Small job: the end flange of a hand valve through which a helium leak detector is connected to a vacuum pump.

One side is clamped to a KF50 inlet with a standard hinged clamp and centring ring, so it needs the standard face: outside 75, recess 52.2 × 2.5, rim 3, back at 15°. The other side carries a stainless pipe, 20 mm outside and 16 inside, which is welded in and has to end level with the recess's floor. Seen from the valve, with the flange's axis as datum, the pipe's axis is 7 mm to the left and 10 mm up, parallel to it.

The joint must be helium-tight with vacuum inside and air outside. The valve hangs on this flange and weighs under 1 kg. People handle it whenever the pump is tested. We need 1,500 a year.

The pipe is off the centre, but its hole still lies inside the recess: 12.2 mm of offset plus a 10.05 mm radius reaches 22.3, and the recess's radius is 26.1. So the flange can be a plain turned disc with one milled hole, and needs no eccentric neck.

It is turned from a sawn slice of stainless 304, which welds to the pipe. Total thickness is 7 mm, which leaves 4.5 mm behind the recess. Air pressure bends that web very little: 1.24 × 0.1 × (26 / 4.5)² is about 4 MPa, before allowing for the hole.

The 15° back runs down to a 52 mm hub, which leaves the clamp its full sloping face. The hole is 20.1 mm and goes right through, so the pipe can be welded at the recess's floor, on the vacuum side, with no crevice to trap gas there. The rim, recess and hub have 0.3 mm chamfers for the sake of hands and seals.

CAD program (CadQuery, mm):

```python
"""Valve flange."""

import math
import cadquery as cq

KF = {16: (30, 17.2, 18), 25: (40, 26.2, 28), 50: (75, 52.2, 55), 63: (130, 70, 73)}  # ISO 2861 and ISO 1609: outside, recess, O-ring's bore
KF_RIM = 3
KF_RECESS = 2.5
KF_TAPER = math.tan(math.radians(15))
STUB_X = 0
STUB_Z = 218.5
VALVE_X = 7
VALVE_Z = 228.5
VALVE_PIPE = 20
VALVE_FLANGE_T = 7
VALVE_FLANGE_EDGE = 0.3
VALVE_HUB = 52
PIPE_SOCKET = VALVE_PIPE + 0.1


def kf_flange(size, tube, face, edge=0):
    """Half section of a KF flange that looks along +z, from the tube's outside round to the floor of the recess; edge chamfers rim and recess."""
    (r, recess, _), back = (d / 2 for d in KF[size]), face - KF_RIM
    square = [(r, back), (r, face), (recess, face)]
    broken = [(r - edge, back - edge * KF_TAPER), (r, back + edge), (r, face - edge), (r - edge, face), (recess + edge, face), (recess, face - edge)]
    return [(tube / 2, back - (r - tube / 2) * KF_TAPER), *(broken if edge else square), (recess, face - KF_RECESS)]


hub, back, edge = VALVE_HUB / 2, -VALVE_FLANGE_T, VALVE_FLANGE_EDGE
flange = (
    cq.Workplane("XZ")
    .polyline([(0, back), (hub - edge, back), (hub, back + edge), *kf_flange(50, VALVE_HUB, 0, edge), (0, -KF_RECESS)])
    .close()
    .revolve(360, (0, 0), (0, 1))
)
socket = (
    cq.Workplane("XY", origin=(0, 0, back))
    .center(VALVE_X - STUB_X, VALVE_Z - STUB_Z)
    .circle(PIPE_SOCKET / 2)
    .extrude(VALVE_FLANGE_T)
)

result = flange.cut(socket)
```
